The quill carries the spindle of a side milling head. It slides 150 mm down out of a honed iron bore, 190 mm H6 and 322 mm long, to set the cutting depth.

Heights are from the quill's lower end, which stands 50 mm below the bore's mouth when drawn up. Room ends at 398.
- Taper roller cups: 150 mm across from 16 to 40, and 125 mm from 321 to 343, the upper on an 8 mm grease baffle.
- An 86 mm spindle passes through.
- Nose cap below: six M8 screws on 170 mm, and two grease-gun openings between them at radius 85.
- Guide key: 40 mm high, centred at 320, seated 87 mm from the axis, two M8 screws 44 mm apart.
- Oiler: level with 352 when drawn up.

A clamp 131 mm above the bore's mouth presses one side with 25 kN. The cutter, at -52, gives 8 kN sideways and 5 kN upward. Dry iron chips. We need 60 a year.

The quill has to hold two bearings in line while it slides and is clamped. With the bearings' middles 311 mm apart and the cutter 76 mm below the lower one, that seat carries about 8 x 387/311 = 10 kN.

It is turned from thick C45 tube and stress-relieved. The sliding surface is induction-hardened, then ground to 189.97 mm, which leaves 0.03 mm of play. At 390 mm long it keeps about 185 mm in the bore at full stroke.

There the clamp presses level with the upper cup. Just below that seat the bore narrows to 96 mm, so a ledge 47 mm thick helps to keep it round. The spindle still has 5 mm of room all round.

Both cup seats are 0.03 mm under size for a press fit. A cross slot takes the guide key. Two 5 mm ways lead grease up from nipples in the lower face, one to each bearing, and a groove 6 mm wide spreads the oiler's oil round the outside.

The model, in OpenSCAD:

```openscad
// Quill, standing on its lower end. The constants give heights from the bore's mouth, which is 50 higher.

$fn = 96;
eps = 0.01;

PITCH = 1.25;  // M8
NOSE_BEARING = [100, 150, 32, 24];  // 32020 X, with the cup's width
TAIL_BEARING = [80, 125, 29, 22];   // 32016 X
NIPPLE_THREAD = [6, 5.5];  // DIN 71412 A: size, length
CUP_SEATED = 0.03;
SHOULDER_ROOT = 1;
QUILL_OILER = [-72, 302];
QUILL_D = 190;
QUILL_Z = -50;
QUILL_TOP = 340;
QUILL_PLAY = 0.03;
NOSE_CAP_SCREWS = [170, 6];  // bolt circle: diameter, count
NOSE_BEARING_Z = -42;
TAIL_BEARING_TOP = 300;
QUILL_BORE = 136;
QUILL_LEDGE = [96, 76];  // the ledge under the tail bearing keeps its seat round in the clamp: bore, how far its foot lies under the cup
BAFFLE_THICK = 8;
GREASE_WAYS = [  // angle, wall diameter, height, slope
    [210, QUILL_BORE, -4, 30],
    [330, TAIL_BEARING[1], 298, -30]
];
NIPPLE_R = 85;
NIPPLE_TAP = 8;
GREASE_WAY_D = 5;
GREASE_PORT = [4, 3];
OIL_GROOVE = [QUILL_D - 3, 6];  // round the quill, level with its oiler when it is drawn up: floor, width
GUIDE_SIZE = [64, 40, 26];
GUIDE_Z = 270;
GUIDE_SEAT = -87;
GUIDE_SCREWS = [-22, 22];
EDGE = 1.5;

front = NOSE_BEARING_Z + NOSE_BEARING[2] - QUILL_Z;
rear = TAIL_BEARING_TOP - TAIL_BEARING[2] - QUILL_Z;
length = QUILL_TOP - QUILL_Z;
oiler = QUILL_OILER[1] - QUILL_Z;

// Blind hole down from the origin that ends in the drill's point
module drill(diameter, depth) {
    r = diameter / 2;
    rotate_extrude()
        polygon([[0, eps], [0, -depth - 0.6 * r], [r, -depth], [r, eps]]);
}

module bore(diameter, depth) {
    translate([0, 0, -depth])
        cylinder(d = diameter, h = depth + eps);
}

module tap(size, depth, pitch = PITCH) {
    drill(round(10 * (size - pitch)) / 10, depth + 3 * pitch);
    bore(size, depth);
}

module groove_section() {
    hull() {
        for (side = [-1, 1])
            translate([OIL_GROOVE[0] / 2 + SHOULDER_ROOT,
                       oiler + side * (OIL_GROOVE[1] / 2 - SHOULDER_ROOT)])
                circle(SHOULDER_ROOT, $fn = 24);
        translate([QUILL_D / 2, oiler - OIL_GROOVE[1] / 2])
            square([1, OIL_GROOVE[1]]);
    }
}

// Half section, outer corners broken by EDGE
module quill_section() {
    outside = (QUILL_D - QUILL_PLAY) / 2;
    nose = (NOSE_BEARING[1] - CUP_SEATED) / 2;
    tail = (TAIL_BEARING[1] - CUP_SEATED) / 2;
    middle = QUILL_BORE / 2;
    ledge = QUILL_LEDGE[0] / 2;
    ledge_z = rear - QUILL_LEDGE[1];
    seat_z = rear - BAFFLE_THICK;

    difference() {
        polygon([
            [nose + EDGE, 0], [outside - EDGE, 0], [outside, EDGE],
            [outside, length - EDGE], [outside - EDGE, length],
            [tail + EDGE, length], [tail, length - EDGE],
            [tail, seat_z],
            [ledge + EDGE, seat_z], [ledge, seat_z - EDGE],
            [ledge, ledge_z + EDGE], [ledge + EDGE, ledge_z],
            [middle, ledge_z],
            [middle, front + EDGE], [middle + EDGE, front],
            [nose, front],
            [nose, EDGE]
        ]);
        groove_section();
    }
}

module grease_way(angle, wall, z, slope) {
    run = NIPPLE_R - wall / 2;
    rotate([0, 0, angle]) {
        translate([NIPPLE_R, 0, 0])
            rotate([180, 0, 0]) {
                drill(GREASE_WAY_D, round(z + run * tan(slope) - QUILL_Z) + GREASE_WAY_D);
                bore(NIPPLE_THREAD[0], NIPPLE_TAP);
            }
        translate([wall / 2, 0, z - QUILL_Z])
            rotate([0, -90 - slope, 0])
                translate([0, 0, GREASE_PORT[1]])
                    drill(GREASE_PORT[0], round(run / cos(slope)) + GREASE_PORT[1]);
    }
}

difference() {
    rotate_extrude($fn = 240)
        quill_section();

    for (k = [0 : NOSE_CAP_SCREWS[1] - 1])
        rotate([0, 0, 360 * k / NOSE_CAP_SCREWS[1]])
            translate([NOSE_CAP_SCREWS[0] / 2, 0, 0])
                rotate([180, 0, 0])
                    tap(8, 18);

    translate([0, GUIDE_SEAT, GUIDE_Z - QUILL_Z])
        rotate([90, 0, 0]) {
            // Cross slot for the guide key
            translate([-QUILL_D / 2, -GUIDE_SIZE[1] / 2, 0])
                cube([QUILL_D, GUIDE_SIZE[1], GUIDE_SIZE[2]]);
            for (x = GUIDE_SCREWS)
                translate([x, 0, 0])
                    tap(8, 16);
        }

    // Grease ways from the two nipples to the bearings
    for (way = GREASE_WAYS)
        grease_way(way[0], way[1], way[2], way[3]);
}
```
